A stainless spray tank has a dry compartment in its nose. Your wall parts the two, and a leak would drown the electronics.

Heights are above ground, widths from the centre line. The wall's dry face is at station x = 702, where the nose's inside has these corners on each side (width, height): 419, 378; 443, 440; 443, 594; 382, 613; 320, 656; 291, 700 mm. The nose narrows forward, but its upright sides stay 443 mm from the centre line. The wall has to be fitted from behind, the wet side, and can only be welded from there. Four bosses for the electronics will be welded to its dry face.

Liquid can stand to a height of 752 mm and sloshes. It is plant-protection spray, mildly corrosive. We build 200 tanks a year.

Liquid stands at most 752 − 378 = 374 mm above the wall's foot, so the pressure is 3.7 kPa. I use a flat plate of 2 mm stainless 304, which welds readily to the stainless tank.

As a strip held at top and bottom, 322 mm apart, with the full pressure all over, it sees 3,700 × 0.322² / 8 = 48 N m per metre of width. That makes 72 MPa in 2 mm, which leaves room for slosh.

The plate is laser cut to the nose's section at its dry face. Along the sloping edges the nose is slightly larger at the wet face, so there the plate comes in freely from behind, and a narrow groove stays open toward the welder. The upright edges, from 440 to 594 mm up, have no such slope: cut to the section there too, the plate would be 886 mm wide in an 886 mm nose, with no play to slide in. So each upright edge is set in by 0.5 mm, which makes the plate 885 mm wide and leaves a gap that the weld bridges. Corners are rounded by only 0.5 mm, so that they reach into the nose's corners and leave no pinholes too wide to bridge.

There are no holes at all: anything on the dry side is welded on, so the only leak path is the edge weld.

The part in FreeCAD (millimetres):

```python
"""Tank end. Parts the liquid from the dry nose. It goes in from behind and is welded all round on its wet side.

Drawn lying flat: x is the width from the centre line, y the height above ground, and z points forward from the wet face, at station 700.
"""

import FreeCAD as App
import Part
from FreeCAD import Vector

TANK_T, BODY_HALF, CREASE_Z = 2, 443, 615
TANK_FLOOR = 345
TANK_ROOF = 752
TANK_ROOF_HALF = 380
ROOF_CORNER = Vector(455, TANK_ROOF_HALF, TANK_ROOF)
SHOULDER_CORNER = Vector(622, BODY_HALF, CREASE_Z)
SIDE_TIP = Vector(797, BODY_HALF, 570)
FLOOR_CORNER = Vector(633, BODY_HALF, TANK_FLOOR)
HOOD_CORNER = Vector(712, 287, 698)
BROW_CORNER = Vector(824, 290, 609)
CHIN_CORNER = Vector(800, 385, 424)
TANK_END_X = 700
PLAY = 0.5  # at each upright edge, where the nose doesn't narrow; the weld bridges it


def both_sides(points):
    """The points of the left half and, backward, their mirror images."""
    return [*points, *[(-u, v) for u, v in reversed(points)]]


def tank_section(points, radius=TANK_T + 1):
    """A plate inside the shell, from the (width, height) corners of its left half."""
    points = [Vector(u, v, 0) for u, v in both_sides(points)]
    plate = Part.Face(Part.makePolygon([*points, points[0]])).extrude(Vector(0, 0, TANK_T))
    upright = [e for e in plate.Edges if e.BoundBox.ZLength > TANK_T / 2]
    return plate.makeFillet(radius, upright)


seams = [(FLOOR_CORNER, CHIN_CORNER), (FLOOR_CORNER, SIDE_TIP), (SHOULDER_CORNER, SIDE_TIP), (SHOULDER_CORNER, BROW_CORNER), (ROOF_CORNER, BROW_CORNER), (ROOF_CORNER, HOOD_CORNER)]
corners = [a + (b - a) * ((TANK_END_X + TANK_T - a.x) / (b.x - a.x)) for a, b in seams]

result = tank_section([(min(corner.y, BODY_HALF - PLAY), corner.z) for corner in corners], 0.5)
Part.show(result)
```
